Needed: 20,000 circuit boards a year for a card that joins a PCIe x4 slot to a cable receptacle.

Datum, in mm: y from the rear bracket's outer face, h up from the contact edge.
- Slot: board 1.57 thick; contacts y 46.9 to 81.2; key 1.9 wide, 8.4 deep, at y 59.05; PCI-blocking tab y 35.25 to 43.25, down to h 4.5.
- Bracket: two flat seats beneath, y 1.36 to 9.5, with a bend before them; M3 screws, heads 5.6, at y 6, h 11.66 and 44.26.
- Receptacle, 14.4 wide, centred at h 23.06: four rows of nine press-fit tails for 0.37 holes, 0.75 apart in h, at y 59.1, 62.9, 66.7 and 70.5. From the contact edge up, holes shift in y by -0.7, +0.7, 0, repeating. Two 2 mm screws at y 72.8, h 17.86 and 28.26. The rows, shifts and screw places are yet to be checked against the supplier's drawing.
- Plugging pushes the receptacle 60 N toward the bracket; the key takes it.
- Nothing above h 55.

FR-4 suits plated press-fit holes and a routed outline. Most of the board's top edge is at h 32.86, which leaves 2.6 mm above the receptacle. Only the first 15 mm behind the bracket rises to 48.3 mm, to reach the upper screw with 1.2 mm of board beyond its head. The board starts at y 1.9, 0.54 mm clear of the bracket's bend, so it lies flat on the seats.

The plug's push lands on the 21.2 mm of contact tab beyond the key: 60 / (21.2 x 1.57) = 1.8 MPa in shear, which is small for FR-4.

Holes are 3.2 mm for the M3 screws and 2.2 mm for the receptacle's. The receptacle's hole pattern must be checked against its supplier's drawing before any boards are ordered, as 36 stiffly held tails won't go into misplaced holes. Inside corners have a radius of 0.8 mm or more for the router, and the key ends in a half round. A 20 degree bevel, 1.3 mm long on both faces, thins the contact edge to 0.62 mm so that it spreads the slot's springs; 0.5 mm chamfers guide its corners in.

The part in CadQuery (millimetres):

```python
"""Board, lying component side up.

x runs down towards the contact edge at x = 104.86, so the brief's h is 104.86 - x.
y is the brief's y, and z is up from the board's underside.
"""

from math import radians, tan
import cadquery as cq

TAB_XS = (60.6, 93.2)
SCREW_Y = 6
BOARD_T = 1.57
KEY_Y, KEY_W, KEY_DEPTH = 59.05, 1.9, 8.4
BOARD_Y0, FINGERS_Y0, BOARD_Y1 = KEY_Y - 57.15, KEY_Y - 12.15, KEY_Y + 22.15
BACK_X, FOOT_X = 72, 100.36
WAIST_X, EDGE_X = FOOT_X - 8.25, FOOT_X + 4.5
BLOCKER_W, BLOCKER_GAP = 8, 3.65  # the tab that keeps the card out of a PCI slot
LUG_X, LUG_L = 56.6, 15  # the board widens behind the bracket to reach both tabs
BEVEL, BEVEL_ANGLE, LEAD_IN = 1.3, 20, 0.5
ROUT_R, MOUNT_D = 0.8, 3.2
MOUNTS = [(x, SCREW_Y) for x in TAB_XS]
PORT_X, PORT_Y = 81.8, 70
CONTACTS = 9
CONTACT_PITCH = 0.75
CONTACT_XS = [(CONTACTS // 2 - k) * CONTACT_PITCH for k in range(CONTACTS)]
ROW_Y, ROW_PITCH, STAGGER = 0.5, 3.8, 0.7
TAIL_HOLE_D = 0.37
TAILS = [(x, ROW_Y - n * ROW_PITCH + (-STAGGER, STAGGER, 0)[k % 3])
         for n in range(4) for k, x in enumerate(CONTACT_XS)]
FEET = [(side * 5.2, 2.8) for side in (-1, 1)]  # two screws from beneath
FOOT_HOLE_D = 2.2

lug_y, gap_y = BOARD_Y0 + LUG_L, FINGERS_Y0 - BLOCKER_GAP
key_y0, key_y1 = KEY_Y - KEY_W / 2, KEY_Y + KEY_W / 2
gap_r, key_r = BLOCKER_GAP / 2, KEY_W / 2
key_x = EDGE_X - KEY_DEPTH

board = (
    cq.Workplane("XY")
    .moveTo(LUG_X, BOARD_Y0)
    .lineTo(FOOT_X, BOARD_Y0)
    .lineTo(FOOT_X, lug_y)
    .lineTo(WAIST_X, lug_y)
    .lineTo(WAIST_X, gap_y - BLOCKER_W)
    .lineTo(FOOT_X, gap_y - BLOCKER_W)
    .lineTo(FOOT_X, gap_y)
    .lineTo(WAIST_X + gap_r, gap_y)
    .threePointArc((WAIST_X, gap_y + gap_r), (WAIST_X + gap_r, FINGERS_Y0))
    .lineTo(EDGE_X - LEAD_IN, FINGERS_Y0)
    .lineTo(EDGE_X, FINGERS_Y0 + LEAD_IN)
    .lineTo(EDGE_X, key_y0 - LEAD_IN)
    .lineTo(EDGE_X - LEAD_IN, key_y0)
    .lineTo(key_x + key_r, key_y0)
    .threePointArc((key_x, KEY_Y), (key_x + key_r, key_y1))
    .lineTo(EDGE_X - LEAD_IN, key_y1)
    .lineTo(EDGE_X, key_y1 + LEAD_IN)
    .lineTo(EDGE_X, BOARD_Y1 - LEAD_IN)
    .lineTo(EDGE_X - LEAD_IN, BOARD_Y1)
    .lineTo(BACK_X, BOARD_Y1)
    .lineTo(BACK_X, lug_y)
    .lineTo(LUG_X, lug_y)
    .close()
    .extrude(BOARD_T)
)

# Routed inside corners, at the lug and the blocker
board = board.edges(
    cq.selectors.BoxSelector(
        (BACK_X - 1, lug_y - 1, 0.1),
        (WAIST_X + 1, gap_y - BLOCKER_W + 1, BOARD_T - 0.1),
    )
).fillet(ROUT_R)

holes = (
    cq.Workplane("XY")
    .pushPoints(MOUNTS)
    .circle(MOUNT_D / 2)
    .extrude(BOARD_T)
)
port_holes = (
    cq.Workplane("XY", origin=(PORT_X, PORT_Y, 0))
    .pushPoints(FEET)
    .circle(FOOT_HOLE_D / 2)
    .extrude(BOARD_T)
    .pushPoints(TAILS)
    .circle(TAIL_HOLE_D / 2)
    .extrude(BOARD_T)
)
board = board.cut(holes).cut(port_holes)

# Bevel on both faces of the card edge
drop = BEVEL * tan(radians(BEVEL_ANGLE))
bevels = (
    cq.Workplane("XZ", origin=(0, FINGERS_Y0, 0))
    .polyline([(EDGE_X - BEVEL, 0), (EDGE_X, 0), (EDGE_X, drop)])
    .close()
    .polyline([(EDGE_X - BEVEL, BOARD_T), (EDGE_X, BOARD_T - drop), (EDGE_X, BOARD_T)])
    .close()
    .extrude(FINGERS_Y0 - BOARD_Y1)
)

result = board.cut(bevels)
```
